Please design the upper deck of a delivery drone's frame. It clamps six arm roots against a matching deck 28 mm below. Datum: centreline, y aft.

- Arm roots, 16 mm wide, radiate from (0, -18) to both sides: 54.5° forward of sideways, 5° aft and 59.5° aft. M4 screws at 108 and 130, 51 and 66, 132 and 154 mm from that point.
- Two upright spars at x ±40, 1.5 thick, with 12 mm tabs at y -112, -45, 45, 150.
- M3 screws: (±20, -138), (±24, 176); a 50 mm square about (0, -87); a 42 mm square about (0, 10).
- Battery socket on 4 mm shoulders at (0, 77.5) and (0, 129.5), floating 0.5 mm every way; its contacts pass between them.
- Six power plugs, pushed in from above at (±13, -78), (±15, -31), (±6.5, -45).

Worst loads at a middle root: 22 N m of bending, or 34 N m of twist about the arm. The shell leaves x ±60, y -150 to 190, and 20 mm along each arm. Outdoors, weight matters; 300 a year.

The deck works in its own plane. Over 28 mm, 22 N m becomes about 790 N of pull: 45 MPa in a 16 mm tongue of 1.5 mm sheet, less its 4.2 mm hole. The twist pushes the tongue sideways with 1,200 N. Half of that, on the screw 16 mm beyond the body's edge, bends it with about 150 MPa, a third of what 7075-T6 bears. So 1.5 mm is enough, and the piece can stay flat.

Laser cutting suits 300 a year, since holes, slots and windows come in one pass without tooling. Anodising protects it outdoors.

The body is 100 mm wide and tapers at both ends, with one 16 mm tongue along each root. Seven windows take out weight. Two of them lie over the power plugs, and one passes the battery's contacts between its 5 mm floating holes. The windows are at most 62 mm wide, which leaves 8 mm between them and the spar slots.  Outer corners are rounded by 4 mm, window corners by 5.

CAD program (CadQuery, mm):

```python
"""Upper plate."""

import cadquery as cq

HUB_Y = -18
FRONT_WAY, MIDDLE_WAY, REAR_WAY = -54.5, 5, 59.5  # from +x
FRONT_FOLD, REAR_FOLD = 161, 185  # to the hinge pin
M3_CLEAR, M4_CLEAR = 3.2, 4.2
HULL_POSTS = [(side * x, y) for x, y in ((20, -138), (24, 176)) for side in (1, -1)]
STACK_Y = -87
STACK_PITCH = 50
PLATE_T = 1.5
PLATE_HALF = 50
PLATE_FRONT = -146
PLATE_BACK = 184
SPAR_X = 40
SPAR_TABS = (-112, -45, 45, 150)
SPAR_TAB = 12
ROOT_W = 16
ROOT_SCREWS = (-53, -31)
STUB_BACK = 44
STUB_SCREWS = (51, 66)
BATTERY_Y = 103.5
PLUG_PITCH = 52
PLUG_FLOAT = 0.5
CHUTE_Y = 10
CHUTE_POSTS = [(x, y) for x in (-21, 21) for y in (-21, 21)]


def both(way):
    """The right arm's direction and the left one's."""
    return way, 180 - way


def along(way, reach=0):
    """A place on an arm's axis, x outward."""
    return cq.Location((0, HUB_Y, 0)) * cq.Location((0, 0, 0), (0, 0, 1), way) * cq.Location((reach, 0, 0))


FOLDS = [along(way, reach) for right, reach in ((FRONT_WAY, FRONT_FOLD), (REAR_WAY, REAR_FOLD)) for way in both(right)]
STUBS = [along(way) for way in both(MIDDLE_WAY)]
ROOT_HOLES = [(at * cq.Location((x, 0, 0))).toTuple()[0][:2] for places, xs in ((FOLDS, ROOT_SCREWS), (STUBS, STUB_SCREWS)) for at in places for x in xs]
STACK_HOLES = [(x, y) for x in (-STACK_PITCH / 2, STACK_PITCH / 2) for y in (-STACK_PITCH / 2, STACK_PITCH / 2)]


def plate_part(holes, windows):
    """holes: (x, y, diameter); windows: (x, y, width, length)."""
    outline = [(side * x, y) for side in (1, -1) for x, y in ((28, PLATE_FRONT), (PLATE_HALF, -118), (PLATE_HALF, 160), (32, PLATE_BACK))[::side]]
    plate = cq.Workplane("XY").polyline(outline).close().extrude(PLATE_T)
    for at, start, end in [(at, -110, ROOT_SCREWS[1] + 7) for at in FOLDS] + [(at, STUB_BACK, STUB_SCREWS[1] + 7) for at in STUBS]:
        root = cq.Workplane("XY").box(end - start, ROOT_W, PLATE_T, centered=(True, True, False)).translate(((start + end) / 2, 0, 0))
        plate = plate.union(cq.Workplane(obj=root.val().moved(at)))
    plate = plate.edges("|Z").fillet(4)
    for x, y, width, length in windows:
        window = cq.Workplane("XY").box(width, length, PLATE_T, centered=(True, True, False)).edges("|Z").fillet(5)
        plate = plate.cut(window.translate((x, y, 0)))
    for x, y, d in [(x, y, M4_CLEAR) for x, y in ROOT_HOLES] + [(x, y, M3_CLEAR) for x, y in HULL_POSTS] + holes:
        plate = plate.cut(cq.Workplane("XY").center(x, y).circle(d / 2).extrude(PLATE_T))
    slots = (
        cq.Workplane("XY")
        .pushPoints([(side * SPAR_X, y) for side in (1, -1) for y in SPAR_TABS])
        .rect(PLATE_T + 0.2, SPAR_TAB + 0.2)
        .extrude(PLATE_T)
    )
    return plate.cut(slots)


holes = [(x, STACK_Y + y, M3_CLEAR) for x, y in STACK_HOLES] + [(x, CHUTE_Y + y, M3_CLEAR) for x, y in CHUTE_POSTS] + [(0, BATTERY_Y + side * PLUG_PITCH / 2, 4 + 2 * PLUG_FLOAT) for side in (1, -1)]
windows = [(0, STACK_Y, 62, 36), (0, -124, 40, 16), (0, -37, 62, 34), (0, CHUTE_Y, 62, 28), (0, 55, 62, 32), (0, BATTERY_Y, 62, 38), (0, 153, 56, 32)]

result = plate_part(holes, windows)
```
